- The shelf surface of a serving robot. It holds two of the venue's trays, 376 x 236 mm, one behind the other with long sides across, 10 kg in all. Staff grip each by the middle of its outer long edge.
- Datum: middle of the shelf, on its surface; x forward, z up.
- Steel frame below: supports at z = -3, x = -205 to 174, with two open windows of 130 x 340. Its side flanges have inner faces at y = ±199, tops at z = 15, and 3.2 mm holes at x = -190, 35 and 148, z = 4, for countersunk tapping screws 2.9 x 9.5.
- Frame bolts: heads 9.5 mm across at y = ±183, at x = 57.5 and at places between 12.5 and -122.5. They are tightened with the shelf in place.
- A 1 mm mat lies on top.
- Pillars: inner faces at y = ±208.
- Spills, daily wiping, bumps. 12,000 a year.

Trays must not slide, yet hands must get under them. That calls for a shaped surface, and 12,000 a year pays for a mould. PC-ABS stands up to bumps.

The floor is 3 mm thick and lies on the steel frame. Over a 130 mm window the evenly spread 10 kg sags it by about 0.4 mm. At the front and rear a skirt 6 mm deep stiffens the edge and hides the frame.

Both ends are notched 36 mm deep in the middle. A venue tray ends at x = 237 and the notch at 209, so 28 mm stands free for fingers. Low beads round the four corners stop trays from sliding off the ends. At the sides, hollow ridges 378 mm apart guide the 376 mm trays. They rise to z = 16, cover parts of the steel flanges from inside, and hold the pilots for the side screws.

Round the frame's bolts the rim steps in to y = 176, which leaves them open to a key from above.

Solid corner beads would reach from z = -3 to 3.5. That is 6.5 mm of plastic beside a 3 mm floor, so they would sink and slow the moulding. They are therefore cored from below, up to z = 0.5, which leaves walls of about 3 mm. The cores keep outside the floor's edge, so the floor stays whole.

The model, in build123d:

```python
"""Tray."""

import math
from build123d import *

SIDES = (-1, 1)  # right, left
Y = Vector(0, 1, 0)
Z = Vector(0, 0, 1)
WALL = 3  # floor
MEDIUM = 3.04
PILOT = {2.9: 2.3, 3.5: 2.8}  # for thread-forming screws
TRAY_L = 490
TRAY_W = 404
TRAY_DEPTH = 6
RAIL_X0 = -205
RAIL_X1 = 174
RAIL_TOP = 16
LIP_W = 9.5
PAD_T = 1
TRAY_SCREW_X, TRAY_SCREW_Z = (-190, 35, 148), 4
TRAY_BOLT_Y = 183
LIP_PLAY = 0.5


def turns(corners, inset=0):
    """Each corner (u, v, radius) of a polygon, moved in by inset: start of its arc, apex, end, and the angle turned."""
    points = [Vector(c[0], c[1]) for c in corners]
    hand = math.copysign(1, sum(a.cross(b).Z for a, b in zip(points, points[1:] + points[:1])))
    for k, (point, corner) in enumerate(zip(points, corners)):
        come, go = (point - points[k - 1]).normalized(), (points[(k + 1) % len(points)] - point).normalized()
        angle = math.atan2(come.cross(go).Z, come.dot(go)) * hand
        apex = point + Z.cross(come + go) * (hand * inset / (1 + come.dot(go)))
        radius = max(corner[2] - inset * math.copysign(1, angle), 0.8) if corner[2:] and corner[2] else 0
        leg = radius * math.tan(abs(angle) / 2)
        yield apex - come * leg, apex, apex + go * leg, abs(angle)


def rounded(corners, inset=0):
    """A flat face through corners (u, v) or (u, v, radius)."""
    arcs, edges = list(turns(corners, inset)), []
    for (start, apex, end, _), following in zip(arcs, arcs[1:] + arcs[:1]):
        if (end - start).length > 1e-6:
            edges.append(Edge.make_tangent_arc(start, apex - start, end))
        edges.append(Edge.make_line(end, following[0]))
    face = Face(Wire(edges))
    return face if face.normal_at().Z > 0 else -face


def oblong(u0, u1, v0, v1, r=0):
    return [(u0, v0, r), (u1, v0, r), (u1, v1, r), (u0, v1, r)]


def mirrored(half):
    """The whole of an outline that is symmetric about v = 0."""
    return half + [(c[0], -c[1], *c[2:]) for c in reversed(half) if c[1]]


def prism(plane, corners, depth, draft=0, inset=0):
    """An outline drawn depth along its plane's normal; it narrows by draft degrees."""
    foot = plane * rounded(corners, inset)
    if not draft:
        return Solid.extrude(foot, plane.z_dir * depth)
    top = plane.offset(depth) * rounded(corners, inset + abs(depth) * math.tan(math.radians(draft)))
    return Solid.make_loft([foot.outer_wire(), top.outer_wire()], ruled=True)


def peg(at, along, d, length, draft=0):
    """A round boss or hole that is d across at its start, and widens by draft degrees."""
    plane = Plane(Vector(at), z_dir=along)
    return Solid.make_cone(d / 2, d / 2 + length * math.tan(math.radians(draft)), length, plane) if draft else Solid.make_cylinder(d / 2, length, plane)


def ring(plane, corners, inset=0):
    """One section of a sculpted body: the control points of each of its arcs and straights."""
    arcs, strips = list(turns(corners, inset)), []
    for (start, apex, end, angle), following in zip(arcs, arcs[1:] + arcs[:1]):
        pull = 4 / 3 * math.tan(angle / 4) / math.tan(angle / 2)
        strips += [[start, start + (apex - start) * pull, end + (apex - end) * pull, end], [end, following[0]]]
    return [[plane.from_local_coords(p) for p in strip] for strip in strips]


def lofted(*spans):
    """A solid through spans of sections. A span starts and ends on a section, and is drawn toward those between."""
    faces = [Face.make_bezier_surface(list(strip)) for span in spans for strip in zip(*span)]
    caps = [Face(Wire([Edge.make_bezier(*strip) for strip in end])) for end in (spans[0][0], spans[-1][-1])]
    return Solid(Shell(faces + caps)).fix()


def level(z):
    return Plane.XY.offset(z)


def across(x):
    return Plane.YZ.offset(x)


TRAY_HALF, TRAY_NOTCH = TRAY_W / 2 - MEDIUM - LIP_PLAY, 36
TRAY_BAYS, TRAY_BAY_Y = [(66, 49), (21, -131)], TRAY_BOLT_Y - 7  # the rim steps in round the frame's bolts


def tray_plan(bays):
    side = [corner for front, rear in bays for corner in ((front, TRAY_HALF, 4), (front, TRAY_BAY_Y, 6), (rear, TRAY_BAY_Y, 6), (rear, TRAY_HALF, 4))]
    return mirrored([(TRAY_L / 2 - TRAY_NOTCH, 48, 18), (TRAY_L / 2, 78, 14), (TRAY_L / 2, TRAY_HALF, 56), *side,
                     (-TRAY_L / 2, TRAY_HALF, 36), (-TRAY_L / 2, 78, 14), (TRAY_NOTCH - TRAY_L / 2, 48, 18)])


TRAY_PLAN = tray_plan(TRAY_BAYS)
GUARDS = [[(RAIL_X1 - 1, 186, 4), (RAIL_X1 + 7, 207, 8), (TRAY_L / 2 + 3, 207, 60), (TRAY_L / 2 + 3, 136, 8), (TRAY_L / 2 - 14, 120, 4)],
          [(RAIL_X0 + 2, 182, 4), (RAIL_X0 - 3, 204, 5), (-TRAY_L / 2 - 3, 204, 35), (-TRAY_L / 2 - 3, 150, 8), (14 - TRAY_L / 2, 134, 4)]]  # beads round the front and rear corners
GUARD_TOP = 3.5
LIPS = [((RAIL_X0 + 3, 4), (-138, 1)), ((27, 0.5), (43, 0.5)), ((73, 1), (RAIL_X1 + 14, 32))]


def tray_lip(s, rear, front, w=0):
    """The hollow ridge inside one of the frame's side flanges."""
    y0, y1 = s * (TRAY_HALF - LIP_W + w), s * (TRAY_HALF - w)
    foot, top = oblong(rear[0], front[0], y0, y1, 1), oblong(rear[0] + rear[1], front[0] - front[1], y0 + s * 0.5, y1 - s * 0.2, 1)
    return lofted([ring(level(-TRAY_DEPTH - 0.5 if w else -WALL), foot), ring(level(RAIL_TOP - w), top)])


def tray_slab(plan, top, edge):
    """A plate whose upper edge is rounded."""
    foot, side = ring(level(-TRAY_DEPTH), plan, 0.3), ring(level(top - edge), plan, 0.5)
    return lofted([foot, side], [side, ring(level(top), plan, 0.6), ring(level(top), plan, 0.5 + edge)])


TRAY_GUARDS = [[(x, s * y, r) for x, y, r in guard] for guard in GUARDS for s in SIDES]


def guard_hollows():
    """The room under each corner bead: up to the floor, and beyond the floor's edge on up into the bead."""
    floor = prism(level(-WALL), TRAY_PLAN, WALL + GUARD_TOP, -2, 2)  # with the bead's inner wall
    return [prism(level(GUARD_TOP - WALL), guard, -8, -2, 3.3) - floor for guard in TRAY_GUARDS]


def tray_hollows():
    cells = [cell for (rear, front), x in zip(LIPS, TRAY_SCREW_X)
             for cell in (((rear[0] + 2.4, rear[1] * 0.9), (x - 2.7, 0.2)), ((x + 2.7, 0.2), (front[0] - 2.6, front[1] * 0.92)))]
    reliefs = [prism(across(RAIL_X0 - 1), [(s * 168, -10), (s * 210, -10), (s * 210, 0.2), (s * (TRAY_HALF - 0.5), 0.2), (s * (TRAY_HALF - 3.2), -WALL), (s * 168, -WALL)],
                     RAIL_X1 - RAIL_X0 + 2) for s in SIDES]
    return [tray_lip(s, *ends, 2.6) for s in SIDES for ends in cells] + reliefs


def tray_pilots(s):
    return [peg((x, s * (TRAY_HALF - 7.5), TRAY_SCREW_Z), Y * s, PILOT[2.9], 50) for x in TRAY_SCREW_X]


with BuildPart() as tray:
    add([tray_slab(TRAY_PLAN, PAD_T, 2), *[tray_slab(guard, GUARD_TOP, 4) for guard in TRAY_GUARDS]])
    add(prism(level(0), TRAY_PLAN, GUARD_TOP + 0.5, -30, 5.5), mode=Mode.SUBTRACT)  # floor inside the rim
    add([tray_lip(s, *ends) for s in SIDES for ends in LIPS])
    add([prism(level(-WALL), TRAY_PLAN, -5, -2, 3.2), *guard_hollows()], mode=Mode.SUBTRACT)  # leaves floor, skirt and beads about 3 thick
    add(tray_hollows() + tray_pilots(-1) + tray_pilots(1), mode=Mode.SUBTRACT)

result = tray.part
```
